This board carries a two-lobed foam cushion on the saddle of a rehabilitation robot. All positions are from the cushion's nose, x rearward, y from the middle.

Below it lies a steel plate from x = 100 to x = 250, 140 mm wide, with 6.6 mm holes at x = 155 and 230, y = ±54. A 30 mm wide tube rises along the middle and stands above the board's underside everywhere ahead of x = 139. The cushion's two lobes rest on the board side by side; keep within 250 mm of width and between x = 30 and x = 305. The cushion's underside is flat and needs a flat seat.

A user of 100 kg may sit down on the rear edge first. The board's rim can be seen and gets wiped. 1,000 a year.

The cushion wants a broad flat seat, larger than the steel below it. Plywood of 12 mm gives that at low weight, takes a shaped outline on the router without a mould, and is painted to seal the rim.

The rear edge is the test. It lies at x = 293, 43 mm behind the steel. 1,000 N there makes 43 N m over a 236 x 12 section, about 8 MPa, which is low for plywood.

A slot 34 mm wide, open at the front and ending at x = 150, lets the tube through with 2 mm on each side. The outline widens to about 240 mm under the seat bones, and the rear edge dips in at the middle to follow the two lobes. Its outer corners are rounded. The four screw holes are countersunk to 13.5 mm, so that no head stands up under the foam.

The part in build123d (millimetres):

```python
"""Saddle board."""

from build123d import *

SIDES = (-1, 1)  # left, right


def rounded_outline(corners):
    """A face through corners (x, y) or (x, y, radius)."""
    with BuildSketch(mode=Mode.PRIVATE) as outline:
        with BuildLine():
            Polyline(*[c[:2] for c in corners], close=True)
        make_face()
        for c in corners:
            if len(c) > 2:
                fillet(outline.vertices().sort_by_distance((*c[:2], 0))[0], c[2])
    face = outline.face()
    return face if face.normal_at().Z > 0 else -face


def both_sides(corners):
    """Corners of one half (y > 0), followed by their mirror images."""
    return [*corners, *[(c[0], -c[1], *c[2:]) for c in reversed(corners)]]


def drill(d, points, along=(0, 0, -1), depth=400):
    """Holes in the part that is being built, from these points on."""
    for point in points:
        add(Solid.make_cylinder(d / 2, depth, Plane(point, z_dir=along)), mode=Mode.SUBTRACT)


def countersink(head, points, along=(0, 0, -1)):
    for point in points:
        add(Solid.make_cone(head / 2, 0, head / 2, Plane(point, z_dir=along)), mode=Mode.SUBTRACT)


CLEAR = {3: 3.4, 4: 4.5, 5: 5.5, 6: 6.6, 8: 9, 12: 13}  # clearance holes of metric screws
ARM_W = 30
PAN_SCREWS = [(x, s * 54) for x in (155, 230) for s in SIDES]
BOARD_T, BOARD_NOTCH = 12, 150


def board_outline():
    corners = both_sides([(BOARD_NOTCH, ARM_W / 2 + 2, 8), (40, ARM_W / 2 + 2, 10), (40, 70, 20), (130, 106, 150), (235, 121, 80), (288, 110, 25), (294, 48, 25)])
    return rounded_outline([*corners[:7], (256, 0, 20), *corners[7:]])


with BuildPart() as board:
    extrude(board_outline(), BOARD_T)
    drill(CLEAR[6], [(x, y, BOARD_T) for x, y in PAN_SCREWS])
    countersink(13.5, [(x, y, BOARD_T) for x, y in PAN_SCREWS])

result = board.part
```
